An idler gear in a robot's wrist sits between two others in a row and turns on a ball bearing. This part holds that bearing on the wrist's aluminium fork.

- The fork's face has a hole 10 mm wide and 8 mm deep, and an M5 thread goes on from its floor.
- The bearing is 12 × 32 × 10 mm. It must sit from 6.5 to 16.5 mm above the face. Its inner ring stands still; its outer ring turns with the gear.
- Both neighbours push the idler the same way: 1,450 N at peak, 11.5 mm above the face, reversing.
- A larger bearing seat lies close by in the same fork, so nothing may be pressed into the hole.
- The bearing must come off without special tools.
- 300 a year, running in grease.

A pressed pin would strain the bearing seat next to it, so this one slips in and is clamped. It is a stepped bush, turned from 42CrMo4 and ground, with a 5.5 mm hole for one M5 screw.

The 10 mm stub is 7 mm long, 1 mm short of the hole's floor, so it can't bottom before the 17 mm collar lands on the face. Grinding leaves a radius in a plain corner, and one of 0.4 mm would catch on the hole's sharp edge and hold the collar about 0.3 mm off. So the corner between them has an undercut, 2 mm wide and 0.2 mm deep in the stub and 0.1 mm deep in the collar's face. Below it 4.5 mm of full stub still bears in the hole. The collar is 6.5 mm high and sets the bearing's height. Above it a 12 mm journal takes the inner ring with a sliding fit, since that ring stands still. The journal ends 0.2 mm below the ring's top, so screw and washer clamp ring and collar in one stack.

The gear load tips the pin with 1,450 × 11.5 mm = 17 N m. An M5 screw at about 7 kN holds 7,000 × 8 mm = 56 N m over the collar's edge, inside its 0.5 mm chamfer. Friction alone doesn't hold the side load; the stub takes the rest in shear.

The part in CadQuery (millimetres):

```python
"""Idler pin. It stands along z, with the fork's face at z = 75 and the stub below it."""

import cadquery as cq

SEAT_FIT = 0.01  # every ball bearing is C3 and is pressed on one ring only: k5 on the shaft, and it slides in H6
TIGHT_OUTSIDE = ("6201", "6812")  # these are pressed into N6, and slide on g5
END_GAP = 0.2  # the journal ends this far below the ring's top, so that the washer bears on the ring
CLEARANCE = {3: 3.4, 4: 4.5, 5: 5.5, 6: 6.6, 8: 9, 10: 11, 12: 13.5, 16: 17.5, 20: 22}
BEARING = {"6003": (17, 35, 10), "6005": (25, 47, 12), "6201": (12, 32, 10), "6805": (25, 37, 7), "6809": (45, 58, 7), "6812": (60, 78, 10),
           "6903": (17, 30, 7), "6909": (45, 68, 12), "6913": (65, 90, 13), "NK65": (65, 78, 25)}
FAR_EAR_Y1 = 75
SPUR_Y = 80
IDLER_STUB = 10
IDLER_STUB_L = 7
UNDERCUT_W, UNDERCUT_STUB, UNDERCUT_FACE = 2, 0.2, 0.1  # width, depth in the stub, depth in the collar's face
UNDERCUT_D, UNDERCUT_R = 12, 0.4  # it stays within this diameter on the collar's face; radius of its corners


def spigot(d):
    """A pilot's clearance comes off the shaft, and grows with its size."""
    return round(0.9995 * d - 0.02, 2)


def seat_fit(bearing):
    return -SEAT_FIT if bearing in TIGHT_OUTSIDE else SEAT_FIT


def journal(bearing):
    return BEARING[bearing][0] + seat_fit(bearing)


IDLER_BEARING_Y = SPUR_Y + 1.5
IDLER_WASHER_Y = IDLER_BEARING_Y + BEARING["6201"][2]
COLLAR_D = 17
CHAMFER = 0.5

# Stub, collar and journal, with their edges broken
pin = (
    cq.Workplane("XY", origin=(0, 0, FAR_EAR_Y1 - IDLER_STUB_L))
    .circle(spigot(IDLER_STUB) / 2)
    .extrude(IDLER_STUB_L)
    .faces(">Z")
    .workplane()
    .circle(COLLAR_D / 2)
    .extrude(IDLER_BEARING_Y - FAR_EAR_Y1)
    .faces(">Z")
    .workplane()
    .circle(journal("6201") / 2)
    .extrude(IDLER_WASHER_Y - END_GAP - IDLER_BEARING_Y)
    .edges("<Z or >Z")
    .chamfer(CHAMFER)
    .edges(cq.selectors.RadiusNthSelector(-1))
    .chamfer(CHAMFER)
)

# The undercut keeps the ground corner clear of the hole's edge, so that the collar lands on the face
r0, r1 = spigot(IDLER_STUB) / 2 - UNDERCUT_STUB, UNDERCUT_D / 2
z0, z1 = FAR_EAR_Y1 - UNDERCUT_W, FAR_EAR_Y1 + UNDERCUT_FACE
section = (
    cq.Sketch()
    .push([((r0 + r1) / 2, (z0 + z1) / 2)])
    .rect(r1 - r0, z1 - z0)
    .reset()
    .vertices()
    .fillet(UNDERCUT_R)
    .reset()
)
undercut = cq.Workplane("XZ").placeSketch(section).revolve(360, (0, 0, 0), (0, 1, 0))

result = pin.cut(undercut).faces("<Z").workplane(origin=(0, 0, 0)).hole(CLEARANCE[5])
```
